This axle stands still and carries one bottom roller of a rubber track. Take the roller's middle as zero; both ends are alike. A roller bearing of 30 mm bore sits from 64 to 83 mm, and a seal collar of the same nominal bore from 83 to 101.5 mm. The beam's wall runs from 102 to 110 mm and stands on the axle through a slot 30.4 mm wide, open below. An M16 x 30 bolt with a 6 mm washer closes each slot from outside. The outer bolt is drilled and has a grease nipple; the grease must come out between the bearings. On a stone, one roller may carry a whole side of the tractor, 19 kN. It works in mud and water. Yearly need: 300.

Everything here is round and on one axis, so the axle is turned. The ends are 30 mm for bearings and collars. Between them a 40 mm middle, 128 mm long, gives both inner rings a shoulder.

Each bearing passes on 9.5 kN, about 32 mm inside the wall's grip. That is 300 Nm at the shoulder, or about 115 MPa in a 30 mm section with a 10 mm bore. The shoulder is a notch and the load comes in blows, so I use 42CrMo4.

The axle is 217 mm long and ends 1.5 mm inside each wall's outer face. The washer therefore presses on the wall and not on the axle. The M16 threads are 28 mm deep, for 22.5 mm of bolt.

Grease runs along the 10 mm bore and leaves by a 6 mm cross hole at the middle. Zinc plating protects the ends.

CAD program (OpenSCAD, mm):

```openscad
// Roller axle.

$fn = 96;

eps = 0.01;

SIDES = [-1, 1];  // the axle's two ends, along z
PITCH = 2;  // of the M16 thread
ROLLER_HALF = 99;
WHEEL_BEARING = [30, 72, 19];
SEAT_DEPTH = 35;
COLLAR_L = 18.5;
AXLE_D = 40;
AXLE_BOLT = 16;
AXLE_TAP = 28;
GREASE_WAY = 10;  // along each axle
GREASE_OUTLET = 6;  // out between its bearings
AXLE_PLAY = 0.5;
AXLE_SHORT = 1.5;
BEAM_T = 8;
LEAD = 0.5;

function tap_depth(thread) = thread + 2.5 * PITCH;

// From a wheel's middle to the outer face of the wall that holds its axle.
function axle_reach(half, wall) =
    half - SEAT_DEPTH + WHEEL_BEARING[2] + COLLAR_L + AXLE_PLAY + wall;

// A blind hole down from z = 0, tapped as deep as thread.
module drilled(d, depth, thread) {
    core = (d - PITCH) / 2;
    rotate_extrude()
        polygon([
            [0, eps], [d / 2, eps], [d / 2, -thread], [core, -thread],
            [core, -depth], [0, -depth - core * tan(31)]
        ]);
}

// A turned length about z, from -reach to reach, with a lead-in at both ends.
module turned(d, reach, lead = LEAD) {
    r = d / 2;
    rotate_extrude()
        polygon([
            [0, -reach], [r - lead, -reach], [r, -reach + lead],
            [r, reach - lead], [r - lead, reach], [0, reach]
        ]);
}

module axle_blank(half, wall) {
    shoulder = half - SEAT_DEPTH;
    end = axle_reach(half, wall) - AXLE_SHORT;
    difference() {
        union() {
            turned(WHEEL_BEARING[0], end);
            turned(AXLE_D, shoulder);
        }
        for (s = SIDES)
            rotate([s < 0 ? 180 : 0, 0, 0])
                translate([0, 0, end])
                    drilled(AXLE_BOLT, tap_depth(AXLE_TAP), AXLE_TAP);
        cylinder(d = GREASE_WAY, h = 2 * end + 2, center = true);
    }
}

half = ROLLER_HALF;
wall = BEAM_T;

difference() {
    axle_blank(half, wall);
    rotate([0, 90, 0])
        cylinder(d = GREASE_OUTLET, h = AXLE_D);
}
```
